Wafers are handled close to this lift, so grease that its 15 mm ball screw sheds above the nut has to be caught before it can spread. The catcher travels with the nut housing and sits in a recess in its top, 24 mm across and 20.5 mm deep on the screw's axis, with a groove 24.8 mm across from 17.9 to 19.9 mm below the top and a 20 mm passage through its floor; the screw turns in it at up to 500 rpm, and bumpers strike the housing's top from 12 mm beside the axis, so nothing may stand proud. It should go in by hand without tools, at 15 to 40 °C, and 200 are needed a year.

A shallow tray round the screw catches the grease. It is 6 mm deep and 21 mm across inside, which leaves room for π x (10.5² - 7.5²) x 6 = 1.0 ml beside the screw. Its floor has a 16 mm hole, 0.5 mm clear of the screw all round.

The cup is turned from acetal, which is springy enough to snap in and would not score the screw if they touched. Below the floor a 13 mm skirt is slit into eight fingers. Their barbs stand out 0.35 mm past the recess's bore and spring into its groove. Unslit, the skirt would have to shrink as a whole ring. I estimate 20 N to press it in and 0.9% strain in the fingers, still to be tested.

The skirt's end stands on the recess's floor, so the rim finishes flush with the housing's top and stays out of the bumpers' way.

CAD program (OpenSCAD, mm):

```openscad
// Grease cup. It gathers what the screw sheds above the nut. Barbed fingers under its floor snap in with about 20 N, strained by 0.9%.

$fn = 96;
eps = 0.01;

CUP_D = 24;
CUP_H = 7.5;
CUP_WALL = 1.5;
CUP_L = 20.5;  // its skirt is slit into fingers
CUP_HOLE = 16;
CUP_FINGERS = 8;
CUP_SLIT = 3;
CUP_BARB = 0.35;
CUP_GROOVE_ZS = [0.6 - CUP_L, 2.6 - CUP_L];

r = CUP_D / 2 - 0.05;
inside = CUP_D / 2 - CUP_WALL;
hole = CUP_HOLE / 2;
barb = CUP_D / 2 + CUP_BARB;
catch = CUP_GROOVE_ZS[1] - 0.2;

module cup() {
    rotate_extrude()
        polygon([
            [inside, -CUP_L], [r - 0.25, -CUP_L], [barb, catch - 0.4], [barb, catch], [r, catch], [r, 0],
            [inside, 0], [inside, CUP_WALL - CUP_H], [hole, CUP_WALL - CUP_H], [hole, -CUP_H], [inside, -CUP_H]
        ]);
}

module slits() {
    for (i = [0 : CUP_FINGERS - 1])
        rotate([0, 0, (i + 0.5) * 360 / CUP_FINGERS])
            translate([r - 2 * CUP_WALL, -CUP_SLIT / 2, -CUP_L - eps])
                cube([4 * CUP_WALL, CUP_SLIT, CUP_L - CUP_H + eps]);
}

difference() {
    cup();
    slits();
}
```
